A laser head's nozzle is centred by a stage in this block: a bronze frame, 66.9 x 61 x 9.5 mm with 12 mm corners, slides 3 mm each way in y, and on it a 60.8 mm square flange, 4.4 mm thick, slides 3 mm each way in x, its 50 mm square neck passing down through the block. From the neck's centred axis and the block's underside, screw bushes M8 x 0.75 sit in front (x = 0, z = 10.5) and on the right (y = 0, z = 7.1), 38 mm out; four 6 mm springs, 17 mm long, push the frame forwards with up to 196 N from y = 27, at x = ±6.5 and ±17.5, z = 7.75, each backed by an M8 plug 8 mm long. A 72.94 mm square lid, 6 mm thick with M3 threads at (±33, ±33), closes the top; 150 blocks a year.

The pocket is both guide and stop. It is 67 mm square: the frame has 0.1 mm of play across its travel and meets the walls after 3 mm along it. Under the lid, which sits 3 mm deep in its own seat, the pocket is 14 mm high, so frame and flange together have 0.1 mm.

The 3 mm floor has a 56.4 mm opening. The neck clears it by 0.2 mm at full travel, and the frame's side bars still rest on the ledge.

The back is longer than the front, 52 mm against 38 mm. Springs of 17 mm and plugs of 8 mm end exactly at its face, and can be loaded from outside.

Pocket corners of 12 mm leave metal for the lid's screws at 33 mm, which a square corner would cut away. Two small threads in front let grease in.

It is milled from 6061, with lid seat and pocket in one set-up, then hard anodised against wear from the bronze.

The part in CadQuery (millimetres):

```python
"""Centring block."""

import cadquery as cq

XY_TRAVEL = 3
SIDE = 76  # width; the depth is BLOCK_DEPTH
HALF = SIDE / 2
CORNER = 1.5
SMALL_EDGE = 0.3
PITCH = {3: 0.5, 4: 0.7, 5: 0.8, 6: 1, 7: 1, 8: 1.25}
CLEARANCE = {3: 3.4, 4: 4.5, 5: 5.5, 6: 6.6}
COUNTERBORE = {3: 6, 4: 7.5, 5: 9.5, 6: 11}
LID_SIDE = 73
LID_SUNK = 3
LID_CORNER = 3.5
LID_SCREW = 33
BLOCK_H, BLOCK_REAR, BLOCK_FLOOR = 20, 52, 3
FRAME_BAR = 5.5
FRAME_CORNER = 12
SLIDE_NECK = 50
NECK_CORNER = 2.5
POCKET = SLIDE_NECK + 2 * XY_TRAVEL + 2 * FRAME_BAR
FLOOR_HOLE = SLIDE_NECK + 2 * XY_TRAVEL + 0.4
Y_SCREW_H, X_SCREW_H, GREASE_H, SPRING_H = 10.5, 7, 14.5, 7.75  # above the block's underside
GREASE_X = 24
BUSH_THREAD = 8
BUSH_L = HALF - POCKET / 2
SPRING_PLUG_L = 8
Y_SPRING_X = (-17.5, -6.5, 6.5, 17.5)  # four, since they also work against friction from the load of other springs, which push the flange in x

REAR_WALL = BLOCK_REAR - POCKET / 2


def pocket(side, corner, z0, z1):
    return (
        cq.Workplane("XY", origin=(0, 0, z0))
        .rect(side, side)
        .extrude(z1 - z0)
        .edges("|Z")
        .fillet(corner)
    )


BLOCK_DEPTH, BLOCK_CENTRE = HALF + BLOCK_REAR, (0, (BLOCK_REAR - HALF) / 2)

block = (
    cq.Workplane("XY", origin=(*BLOCK_CENTRE, 0))
    .box(SIDE, BLOCK_DEPTH, BLOCK_H, centered=(True, True, False))
    .edges("|Z")
    .fillet(CORNER)
    .faces("|Z")
    .edges()
    .chamfer(SMALL_EDGE)
    .cut(pocket(LID_SIDE, LID_CORNER, BLOCK_H - LID_SUNK, BLOCK_H))
    .cut(pocket(POCKET, FRAME_CORNER, BLOCK_FLOOR, BLOCK_H))
    .cut(pocket(FLOOR_HOLE, NECK_CORNER, 0, BLOCK_FLOOR))
)

# lid screws
underside = cq.Workplane("XY").rarray(2 * LID_SCREW, 2 * LID_SCREW, 2, 2)
block = block.cut(underside.circle(CLEARANCE[3] / 2).extrude(BLOCK_H - LID_SUNK))
block = block.cut(underside.circle(COUNTERBORE[3] / 2).extrude(6.5))

# Y bush
front = cq.Workplane("XZ", origin=(0, -HALF, 0))
block = block.cut(front.center(0, Y_SCREW_H).circle(BUSH_THREAD / 2).extrude(-BUSH_L))

# X bush
right = cq.Workplane("YZ", origin=(HALF, 0, 0))
block = block.cut(right.center(0, X_SCREW_H + 0.1).circle(BUSH_THREAD / 2).extrude(-BUSH_L))

# grease holes
block = block.cut(
    cq.Workplane("XZ", origin=(0, -HALF, 0))
    .pushPoints([(-GREASE_X, GREASE_H), (GREASE_X, GREASE_H)])
    .circle(3 / 2)
    .extrude(-(BUSH_L + 1))
)

# spring plugs: tapped 1.5 pitches further than the plugs go in
spring_drill = round(20 * (8 - PITCH[8])) / 20
spring_thread_l = round(SPRING_PLUG_L + 1.5 * PITCH[8] + 0.05, 1)
rear = cq.Workplane("XZ", origin=(0, BLOCK_REAR, 0)).pushPoints([(x, SPRING_H) for x in Y_SPRING_X])
block = block.cut(rear.circle(spring_drill / 2).extrude(REAR_WALL))
block = block.cut(rear.circle(8 / 2).extrude(spring_thread_l))

result = block
```
